This spring carries 1.5 A from an RJ45 plug's blade to a circuit board, for 750 matings. All positions are x back from the jack's face and y up from its centre. It is soldered in a 0.7 mm hole at y 3.3 in a board from x 11.8 to 12.8. Ahead of the board, a plastic wall from x 10.4 to 11.5 has a hole 0.4 high and 0.59 wide to grip it; the piece is pushed in from the front.

Its free end rests on a comb's floor at y 0.41, in a slot 0.55 wide from x 8.55 to 10.4. Above is a plastic roof at y 6.25, ending at x 7.5, and in front a metal lip with its corner at x 1.6, y 2.9, to be kept 0.8 mm away. The plug comes in along +x with its top at about y 2.5, lifts the spring 0.6 to 1.0 mm, and needs 1.0 to 1.6 N. Neighbours stand 1.02 mm away. Four go in each jack: 2,000,000 a year.

Spring force, conductivity and a wiping contact point to phosphor bronze, plated with nickel and gold. At two million a year it is progressively stamped and formed from 0.4 mm strip.

The line runs forward from the tail, steps up to y 5.95 under the roof, turns back round a bow, and slopes down at 25° to the tip. The plug lifts that slope as it enters. The bow's inner radius is 1.2 mm, three times the thickness, and it stays 0.9 mm from the metal lip.

The finger is 0.45 mm wide to fit the plug's groove and the comb. Round the bow, where it bends most, it is 0.65 mm, which cuts the stress there by about 30%. The same width is pressed into the wall's 0.59 mm hole, up to a 1.0 mm wide shoulder. Drawn free, the tip lies 0.2 mm below the comb's floor, which gives the preload. Some 17 mm of path is under 9 mΩ, or 20 mW at 1.5 A.

The model, in OpenSCAD:

```openscad
// Odd contact.

$fn = 96;

CONTACT_T = 0.4;
CONTACT_W = 0.45;
SHANK_W = 0.65;
CONTACT_R = 1.2;
CONTACT_SLOPE = 25;
BOW_X = 3.5;
BACK_Y = 5.95;
NARROW_X = 4.0;
CONTACT_TIP = 9.1;
TAIL = 0.7;
ODD_ROW = 3.3;
JOG_X = 4.3;
JOG_END = 9.5;
STOP_W = 1.0;
STOP_L = 0.4;
BOW_APEX = BOW_X - (CONTACT_R + CONTACT_T / 2) / tan(CONTACT_SLOPE / 2);
TIP_Y = BACK_Y - (CONTACT_TIP - BOW_APEX) * tan(CONTACT_SLOPE);
ANCHOR_X = 10.4;
ANCHOR_END = 11.5;
BOARD_X = 11.8;
BOARD_T = 1.0;
BOARD_BACK = BOARD_X + BOARD_T;

function heading(v) = atan2(v.y, v.x);
function normal(angle) = [-sin(angle), cos(angle)];

// points of the middle line round one corner, each with its heading
function bend(before, corner, after, r) =
    let (
        u = corner - before,
        v = after - corner,
        turn = atan2(cross(u, v), u * v),
        reach = r * tan(abs(turn) / 2),
        to_centre = sign(turn) * r,
        centre = corner - reach * u / norm(u) + to_centre * normal(heading(u)),
        steps = ceil(abs(turn) * $fn / 360)
    )
    [for (i = [0:steps])
        let (angle = heading(u) + turn * i / steps)
        [centre - to_centre * normal(angle), angle]];

// points of the whole middle line with their headings
function middle_line(points, r) =
    let (last = len(points) - 1)
    [
        [points[0], heading(points[1] - points[0])],
        for (i = [1:last - 1]) each bend(points[i - 1], points[i], points[i + 1], r),
        [points[last], heading(points[last] - points[last - 1])]
    ];

function side(middle, d) = [for (m = middle) m[0] + d * normal(m[1])];

function reversed(list) = [for (i = [len(list) - 1:-1:0]) list[i]];

// A bent strip round its middle line.
module strip(points, radius, thickness, width) {
    middle = middle_line(points, radius + thickness / 2);
    left = side(middle, thickness / 2);
    right = side(middle, -thickness / 2);

    linear_extrude(width, center = true)
        polygon(concat(left, reversed(right)));
}

// The middle line from the solder tail in its row of the board, round the bow, to the free tip.
function contact_line(row) = [
    [BOARD_BACK + TAIL, row],
    [JOG_END, row],
    [JOG_X, BACK_Y],
    [BOW_APEX, BACK_Y],
    [CONTACT_TIP, TIP_Y]
];

row = ODD_ROW;

line = contact_line(row);
neck = [NARROW_X, TIP_Y + (CONTACT_TIP - NARROW_X) * tan(CONTACT_SLOPE)];

module stop() {
    translate([ANCHOR_X - STOP_L / 2, row, 0])
        cube([STOP_L, CONTACT_T, STOP_W], center = true);
}

union() {
    strip(line, CONTACT_R, CONTACT_T, CONTACT_W);
    strip([[ANCHOR_END, row], line[1], line[2], line[3], neck], CONTACT_R, CONTACT_T, SHANK_W);
    stop();
}
```
